Carry 4 W from a computer module inside a sealed plastic tub to the open air below a mower. Take the centre of the window in the tub's underside as the datum. The window is 36 x 28 mm with 6 mm corners, its long side running fore and aft. The module's face looks down from 82 mm above the underside, and a soft pad, 28 x 20 and 2 thick at 5 W/mK, is to be squeezed to 1.5 against it. A foam gasket, 2 thick and 5 wide, surrounds the window and must keep out a water jet. Four 4.2 mm screws sit 28.5 fore and aft and 11 to each side. A hatch begins 21 mm inboard, a wheel 63 mm outboard, and the underside ends 102 mm ahead. The ground is 46 mm below, and 30 mm of that must stay clear. 60,000 are made yearly.

The heat has to climb down 80 mm before it meets air, so pedestal and fins should be one piece of metal. Die casting in A380 gives that without a joint. The pedestal is hollow from below, with walls of about 2.4 mm that cast evenly, and it tapers 1.5 degrees for the die. Its section is about 245 mm², so 4 W over 79 mm drop some 13 K, and the pad adds about 2 K. The rise from tray to air is to be tested.

Outside, a tray of 108 x 52 mm with four fins spreads the heat. It runs mostly ahead and outboard, since the hatch leaves only 21 mm on the other side. Its lower edge stays 33 mm above ground. Four pads 1.4 mm high land on the tub round the screws, so the gasket is squeezed from 2 to 1.4 mm however hard they are tightened.

CAD program (CadQuery, mm):

```python
"""Heat sink. A finned tray in the open air; its hollow pedestal rises through the tub's floor to the mapping module.
Drawn in its place in the mower: the centre of the window in the tub's underside lies at (40, -88, 54) and the ground at z = 8; x runs aft, z up, and outboard is -y."""

import math
import cadquery as cq


def tan(degrees):
    return math.tan(math.radians(degrees))


WALL = 3
CLEAR = 4.6
WELL_Z = 54
HATCH_Z = 52.6
MAIN_BOARD_Z = 140
MODULE_AT, MODULE, THERMAL_PAD = (40, -85), (44, 30, 4), (28, 20, 2)  # the module hangs under the main board
SINK, SINK_LOW, SINK_FINS = (-30, 78, -120, -68, 12), 41, (-84, -92, -106, -112)
SINK_AT, SINK_TOP = (MODULE_AT[0], -88), MAIN_BOARD_Z - MODULE[2] - 0.75 * THERMAL_PAD[2]
SINK_WINDOW = (SINK_AT[0] - 18, SINK_AT[0] + 18, SINK_AT[1] - 14, SINK_AT[1] + 14, 6)


def slab(oblong, z0, z1, inset0=0, inset1=0):
    """A rounded oblong (x0, x1, y0, y1, radius) raised from z0 to z1, moved inward by inset0 below and inset1 above."""
    x0, x1, y0, y1, r = oblong
    profile = (
        cq.Sketch()
        .rect(x1 - x0 - 2 * inset0, y1 - y0 - 2 * inset0)
        .vertices()
        .fillet(r - inset0)
    )
    draft = math.degrees(math.atan((inset1 - inset0) / (z1 - z0)))
    return (
        cq.Workplane("XY", origin=((x0 + x1) / 2, (y0 + y1) / 2, z0))
        .placeSketch(profile)
        .extrude(z1 - z0, taper=draft)
    )


under = HATCH_Z - WALL

# tray
sink = slab(SINK, SINK_LOW, HATCH_Z - 2, 0.8, 0).union(slab(SINK, HATCH_Z - 2, HATCH_Z))
sink = sink.faces("<Z").edges().fillet(1)
sink = sink.cut(slab(SINK, SINK_LOW, under, 3.4 - (under - SINK_LOW) * tan(4), 3.4))

# fins
fin_low = SINK_LOW + 1
tip = 1.3 - (under - fin_low) * tan(4)
for y in SINK_FINS:
    fin = (
        cq.Workplane("YZ", origin=(SINK[0], 0, 0))
        .polyline([(y - tip, fin_low), (y + tip, fin_low), (y + 1.3, under), (y - 1.3, under)])
        .close()
        .extrude(SINK[1] - SINK[0])
        .intersect(slab(SINK, SINK_LOW, under, 2, 2))
    )
    sink = sink.union(fin)

# hollow pedestal
sink = sink.union(slab(SINK_WINDOW, HATCH_Z, SINK_TOP, 0.5, 0.5 + (SINK_TOP - HATCH_Z) * tan(1.5)))
sink = sink.cut(slab(SINK_WINDOW, SINK_LOW, under, 2.3, 2.9))
sink = sink.cut(slab(SINK_WINDOW, under, SINK_TOP - WALL, 2.9, 5))

# screw bosses and their holes
bosses = (
    cq.Workplane("XY", origin=(*SINK_AT, HATCH_Z))
    .rarray(57, 22, 2, 2)
    .circle(10 / 2)
    .extrude(WELL_Z - HATCH_Z, taper=5)
)
holes = (
    cq.Workplane("XY", origin=(*SINK_AT, under))
    .rarray(57, 22, 2, 2)
    .circle(CLEAR / 2 + (WELL_Z - under) * tan(5))
    .extrude(WELL_Z - under, taper=5)
)
sink = sink.union(bosses).cut(holes)

result = sink
```
